A robot shown to customers carries a non-working process gun. Its head is the block where the stem from the robot meets a shaft that crosses it. Datum: the stem's axis and the head's rear face; x forward, y along the shaft.

- Stem: 50.09 mm end, entering 14 mm, with a 54 mm shoulder that seats on the rear face.
- Shaft: 20 mm across, square to the stem at x = 51, passing right through.
- On the shaft, a 44 mm cap bears on the head at y = −52 and a 36 mm collar at y = 44.
- The shaft is set to an angle by hand, then must neither turn nor slide. With its fittings it weighs 0.5 kg.
- At most 1.5 kg, as it hangs far out on the wrist.
- It should look like a working tool's housing; 1,500 a year.

A solid block of this size would weigh about 2.5 kg, so the head is a hollow sand casting in A356, which I estimate at 0.9 kg. The core leaves through a 44 mm opening, which is then bored out for the stem, and needs no other hole. The outside falls away by 1.2° from a parting at mid-height, and stepped ribs across the crown give it the look of a housing.

Top and bottom walls are 5 mm. Metal is added only where something is held: a ring round the stem's bore, a disc round the shaft at the cap's end, and a full-height block at the collar's end. The shaft thus has two bearings well apart, bored in line to 20.25 mm so that it turns freely while being set.

The stem's bore is 50 mm and runs right through its ring, 14 mm long, for a press fit with 0.09 mm of interference. A 46 mm spotface sinks the cap, and a flat face takes the collar. An M6 thread runs up through the full-height block for a set screw that locks the shaft.

The model, in build123d:

```python
"""Gun head. The origin lies on the stem's axis, 343 mm behind the head's rear face."""

import math
from collections import namedtuple
from build123d import *

Z = Vector(0, 0, 1)
Bolts = namedtuple("Bolts", "link spots up d length grip sunk", defaults=(0,))  # spots: where the heads bear
SCREW = {3: (0.5, 3.4, 5.5, 2.5), 4: (0.7, 4.5, 7, 3), 5: (0.8, 5.5, 8.5, 4), 6: (1, 6.6, 10, 5), 8: (1.25, 9, 13, 6),
         10: (1.5, 11, 16, 8), 12: (1.75, 13.5, 18, 10), 16: (1.5, 18, 24, 14)}  # pitch, clearance hole, head, key
TAP_DRILL = {3: 2.5, 4: 3.3, 5: 4.2, 6: 5, 8: 6.8, 10: 8.5, 12: 10.2, 16: 14.5}
DRAFT = 1.2


def polar(radius, angles, u=0, v=0):
    return [(u + radius * math.cos(math.radians(a)), v + radius * math.sin(math.radians(a))) for a in angles]


def on_z(z, points):
    return [Vector(u, v, z) for u, v in points]


HEAD_X = 343
HEAD_END = 446
GUN_X = 394
HEAD_Y, HEAD_HALF = (-60, 44), 47
GUN_SHAFT = 20


def level(z):
    return Plane.XY.offset(z)


def side(y):
    return Plane.XZ.offset(-y)


def across(x):
    return Plane.YZ.offset(x)


def facing(at, z_dir, x_dir=None):
    return Plane(origin=at, z_dir=z_dir, x_dir=x_dir).location


def wrapped(circles, inset=0):
    """Tangent points (in, middle, out) of the outline that runs anticlockwise round circles (u, v, r); r < 0 is a hollow."""
    normals = [math.atan2(b[1] - a[1], b[0] - a[0]) - math.acos((a[2] - b[2]) / math.dist(a[:2], b[:2])) for a, b in zip(circles, [*circles[1:], circles[0]])]
    arcs = []
    for k, (u, v, r) in enumerate(circles):
        sweep = (normals[k] - normals[k - 1]) % math.tau - (math.tau if r < 0 else 0)
        arcs.append(polar(r - inset, [math.degrees(normals[k - 1] + sweep * f) for f in (0, 0.5, 1)], u, v))
    return arcs


def outline(circles, inset=0):
    arcs = wrapped(circles, inset)
    return Wire([e for a, b in zip(arcs, [*arcs[1:], arcs[0]]) for e in (Edge.make_three_point_arc(*a), Edge.make_line(a[2], b[0]))])


def rounded(corners):
    """The circles that round the corners (u, v, r) of an anticlockwise polygon."""
    circles = []
    for k, (u, v, r) in enumerate(corners):
        a, b = ((Vector(*p[:2]) - Vector(u, v)).normalized() for p in (corners[k - 1], corners[(k + 1) % len(corners)]))
        centre = Vector(u, v) + (a + b).normalized() * (r / math.sin(math.radians(a.get_angle(b)) / 2))
        circles.append((centre.X, centre.Y, math.copysign(r, b.cross(a).Z)))
    return circles


def oblong(u0, u1, v0, v1, r):
    return [(u1 - r, v0 + r, r), (u1 - r, v1 - r, r), (u0 + r, v1 - r, r), (u0 + r, v0 + r, r)]


def lean(height):
    return abs(height) * math.tan(math.radians(DRAFT))


def lofted(plane, circles, *levels):
    """A solid through one outline at levels (height, inset)."""
    return Solid.make_loft([plane(h) * outline(circles, inset) for h, inset in levels], ruled=True)


def soften(solid, plane, radius):
    """Rounds the edges that lie in a plane."""
    return solid.fillet(radius, [e for e in solid.edges() if all(abs(plane.to_local_coords(e @ f).Z) < 1e-4 for f in (0, 0.5, 1))]) if radius else solid


def drafted(plane, circles, start, end, edge=0, inset=0):
    """An outline drawn from start to end with the moulding draft, its far edge rounded."""
    return soften(lofted(plane, circles, (start, inset), (end, inset + lean(end - start))), plane(end), edge)


def prism(plane, circles, start, end, inset=0):
    return Solid.extrude(plane(start) * Face(outline(circles, inset)), plane(end).origin - plane(start).origin)


def disc(plane, at, d, start, end):
    a, b = (plane(h).from_local_coords(at) for h in (start, end))
    return Solid.make_cylinder(d / 2, abs(end - start), Plane(a, z_dir=b - a))


def spun(profile):
    """A profile (r, z) revolved about Z."""
    return Solid.revolve(Face(Wire.make_polygon([(r, 0, z) for r, z in profile])), 360, Axis.Z)


def bores(bolts, profile, at):
    tool = spun(profile)
    return [tool.moved(at.inverse() * facing(p, bolts.up)) for p in bolts.spots]


def tap_depths(bolts):
    """Thread and drill depth under the joint face."""
    pitch = SCREW[bolts.d][0]
    thread = math.ceil(bolts.length - bolts.grip + 2 * pitch)
    return thread, thread + math.ceil(2 * pitch)


def tapped(bolts, at=Location()):
    (thread, deep), core, face = tap_depths(bolts), TAP_DRILL[bolts.d] / 2, -bolts.grip
    return bores(bolts, [(0, face), (bolts.d / 2, face), (bolts.d / 2, face - thread), (core, face - thread), (core, face - deep), (0, face - deep - 0.6 * core)], at)


def cut(*tools):
    add([s for t in tools for s in (t if isinstance(t, list) else [t])], mode=Mode.SUBTRACT)


O = (0, 0)
HEAD_SCREW = Bolts("flange", on_z(-HEAD_HALF, [(GUN_X, 28)]), -Z, 6, 38, 0)


def gun_head_skin():
    profile = lambda end: rounded([(end - 4, HEAD_Y[0], 34), (end + 3, 0, 90), (end - 3, HEAD_Y[1] + 2, 12), (HEAD_X - 2, HEAD_Y[1] + 2, 12), (HEAD_X - 2, HEAD_Y[0] + 10, 12)])
    with BuildPart() as skin:
        for way in (-1, 1):
            add(drafted(level, profile(HEAD_END - 12), 0, way * HEAD_HALF, 9))
            for k in (1, 2, 3):  # ribs across the crown
                add(drafted(level, profile(HEAD_END - 12 + 5 * k), 0, way * (HEAD_HALF - 12 * k), 3, inset=k + 0.5))
    return skin.part


def gun_head_room(beyond=4):
    with BuildPart() as room:
        half, shape = HEAD_HALF - 5, rounded([(HEAD_END - 22, HEAD_Y[0] + 7, 28), (HEAD_END - 20, HEAD_Y[1] - 4, 8), (HEAD_X + 4, HEAD_Y[1] - 4, 8), (HEAD_X + 4, HEAD_Y[0] + 16, 8)])
        add(soften(soften(prism(level, shape, -half, half), level(half), 6), level(-half), 6))
        cut(disc(across, O, 60, HEAD_X, HEAD_X + 14), disc(side, (GUN_X, 0), 54, HEAD_Y[0], HEAD_Y[0] + 14), prism(level, oblong(GUN_X - 15, GUN_X + 15, 21, 60, 6), -50, 50))
        add(disc(across, O, 44, HEAD_X - beyond, HEAD_X + 30))
    return room.part


with BuildPart() as head:
    add(gun_head_skin())
    cut(gun_head_room())
    cut(disc(across, O, 60, HEAD_X - 5, HEAD_X), disc(across, O, 50, HEAD_X, HEAD_X + 15))
    cut(disc(side, (GUN_X, 0), 46, HEAD_Y[0] - 5, HEAD_Y[0] + 8), disc(side, (GUN_X, 0), 38, HEAD_Y[1], HEAD_Y[1] + 5), disc(side, (GUN_X, 0), GUN_SHAFT + 0.25, *HEAD_Y))
    cut(tapped(HEAD_SCREW))

result = head.part
```
